A switch handle on the outside of a steel wall must be padlocked at OFF. The handle already has a lug with a hole; its fixed partner is missing.

- Datum: the handle's pivot axis and the wall's outer face.
- At OFF the lug's outer face is 150 mm from the axis, square to the radius. The lug is 24 wide; its 10 mm hole points at the axis, 33.9 out from the wall.
- The handle swings away to one side. On that side its arm lies about 18 mm from the hole's centre.
- The shackle is 8 mm.
- Someone may try to force the locked handle with 200 N at 287 mm, which puts about 380 N across the shackle.
- The wall is painted steel, 2 mm thick, and can be welded.
- Needed: 1,000 a year, for indoor use.

With both holes pointing at the pivot, forcing the handle shears the shackle instead of bending it open, so the partner can be a plain flat plate standing on edge. I cut it from 3 mm DC01 by laser, weld it to the wall and paint it with the wall. It is placed 2.5 mm outside the lug, which passes it freely.

The hole is 10 mm, 33.9 from the wall, with 6 mm of plate beyond its edge. The top is 24 wide like the lug, with 4 mm corners for the hand's sake.

The 380 N acts along the plate, so the foot resists it edgewise: 12.9 N m on a 60 x 3 section is only 7 MPa. The long foot matters more to the 2 mm wall, because it spreads the pull. It grows only on the side away from the handle's arm; toward the arm the plate ends 12 mm from the hole's centre.

CAD program (build123d, mm):

```python
"""Padlock bracket, drawn flat.

The wall's outer face is y = 0 and the hole's centre is on x = 0; +x points away from the handle's arm.
The face z = 3 looks toward the handle's pivot axis and stands 152.5 from it.
"""

from build123d import *

PLATE = 3
HEAVY = 4
BRACKET_OUT, WAVES, WAVE_T, WAVE_RISE = 10.5, 4, 0.5, 1.4
WAVE_H = WAVES * WAVE_T + WAVE_RISE
PADLOCK_OUT = 16
PADLOCK_D = 10
EAR_W = 24
EAR_TIP = 11
EAR_FOOT = 60
CUT = Mode.SUBTRACT


def discs(d, *points, mode=Mode.ADD):
    with Locations(*points or [(0, 0)]):
        Circle(d / 2, mode=mode)


def holes(d, *points):
    discs(d, *points, mode=CUT)


hole = BRACKET_OUT + WAVE_H + HEAVY + PADLOCK_OUT
with BuildPart() as p:
    with BuildSketch():
        Polygon((-EAR_W / 2, 0), (EAR_FOOT - EAR_W / 2, 0), (EAR_W / 2, hole + EAR_TIP), (-EAR_W / 2, hole + EAR_TIP), align=None)
        fillet(vertices().group_by(Axis.Y)[-1], 4)
        holes(PADLOCK_D, (0, hole))
    extrude(amount=PLATE)

result = p.part
```
